The locked drawer space of a hospital robot needs a closed wall on each side. Datum: the bottom of that space and its middle, front to back.

- The space is 374 mm long and 683 mm high.
- The wall is clamped between the drawer rails inside and two uprights outside. M5 screws pass 174.5 mm before and behind the middle, at heights of 85, 295 and 505 mm.
- A drip tray, up to 3 kg when full, hangs between the two walls at their lower edge. Its flat underside starts 6 mm from the wall.
- Left side only: three 3 mm thick fingers pass through, 157.5 mm behind the middle. They are 20 mm high, start at 105, 320 and 535 mm and rise by 13 mm. They bend forward into a bar that slides 0.1 mm outside the wall; the bend has an inside radius of 3 mm and lies partly within the wall, so the slots need room ahead of the fingers. M4 screws pass 140 mm behind the middle, at the M5 heights.
- 400 a year.

This wall carries almost nothing, since rails and uprights hold it flat. So 1 mm 5052-H32 sheet is enough, laser-cut and bent once.

The bend makes an 18 mm ledge along the lower edge. The tray's flat underside starts 6 mm in, so about 11 mm of it rests there, enough to bond. Half of 3 kg on the ledge's whole length stresses it by only a few MPa.

The M5 holes lie evenly about the middle. One liner therefore serves both sides if it is turned end for end, and only one part is cut, bent and stocked. The three slots for the fingers, 9 × 35 mm, then also appear on the right, at the front, where nothing uses them. I accept that. Their height gives 1 mm above and below the fingers' full movement. Three 4.5 mm holes beside them let the M4 screws through.

The model, in CadQuery:

```python
"""Side liner. Its ledge carries the drip tray. One liner serves both sides; on the left, the interlock's fingers reach through it.

It is drawn lying on its outer face: Y is up and, for the left side, X points forward. The brief's datum is at X = 12, Y = 465."""

import cadquery as cq

CLEAR = {3: 3.4, 4: 4.5, 5: 5.5, 6: 6.6, 8: 9, 10: 11}  # ISO 273 clearance holes
DRAWER_PITCH = 210
DRAWER_ZS = [600 + k * DRAWER_PITCH for k in range(3)]
SLIDE_Z = -50
BAR_W = 25
SIDE_T = 1
FRAME_FRONT, FRAME_BACK, HOLD_Z, HOLD_TOP = -175, 199, 465, 1148
UPRIGHT_YS = (FRAME_FRONT + BAR_W / 2, FRAME_BACK - BAR_W / 2)
LEDGE = 18
INTERLOCK_T = 3
INTERLOCK_GUIDE_Y = 152
INTERLOCK_LIFTS = (12, 7, 2)
FINGER_Y = 168
FINGER_ROOT = 20
GATE_Z = -18
INTERLOCK_TRAVEL, FINGER_ZS = max(INTERLOCK_LIFTS) + 1, [z + GATE_Z - lift for z, lift in zip(DRAWER_ZS, INTERLOCK_LIFTS)]

FRAME_MIDDLE, FRAME_D = (FRAME_FRONT + FRAME_BACK) / 2, FRAME_BACK - FRAME_FRONT

finger_slots = (
    cq.Workplane("XY")
    .pushPoints([(2 * FRAME_MIDDLE - FINGER_Y, z - 1) for z in FINGER_ZS])
    .box(2 * INTERLOCK_T + 3, FINGER_ROOT + INTERLOCK_TRAVEL + 2, SIDE_T, centered=(True, False, False))
    .edges("|Z")
    .fillet(1)
)

liner = (
    cq.Workplane("YZ", origin=(FRAME_MIDDLE, 0, 0))
    .polyline(
        [
            (HOLD_Z, 0),
            (HOLD_TOP, 0),
            (HOLD_TOP, SIDE_T),
            (HOLD_Z + SIDE_T, SIDE_T),
            (HOLD_Z + SIDE_T, LEDGE),
            (HOLD_Z, LEDGE),
        ]
    )
    .close()
    .extrude(FRAME_D / 2, both=True)
    # the bend, inside and outside
    .edges(cq.selectors.NearestToPointSelector((FRAME_MIDDLE, HOLD_Z + SIDE_T, SIDE_T)))
    .fillet(SIDE_T)
    .edges(cq.selectors.NearestToPointSelector((FRAME_MIDDLE, HOLD_Z, 0)))
    .fillet(2 * SIDE_T)
    .cut(finger_slots)
)
liner = (
    liner.copyWorkplane(cq.Workplane("XY"))
    .pushPoints([(y, z + SLIDE_Z) for y in UPRIGHT_YS for z in DRAWER_ZS])
    .circle(CLEAR[5] / 2)
    .cutBlind(SIDE_T)
)
liner = (
    liner.copyWorkplane(cq.Workplane("XY"))
    .pushPoints([(2 * FRAME_MIDDLE - INTERLOCK_GUIDE_Y, z + SLIDE_Z) for z in DRAWER_ZS])
    .circle(CLEAR[4] / 2)
    .cutBlind(SIDE_T)
)

result = liner
```
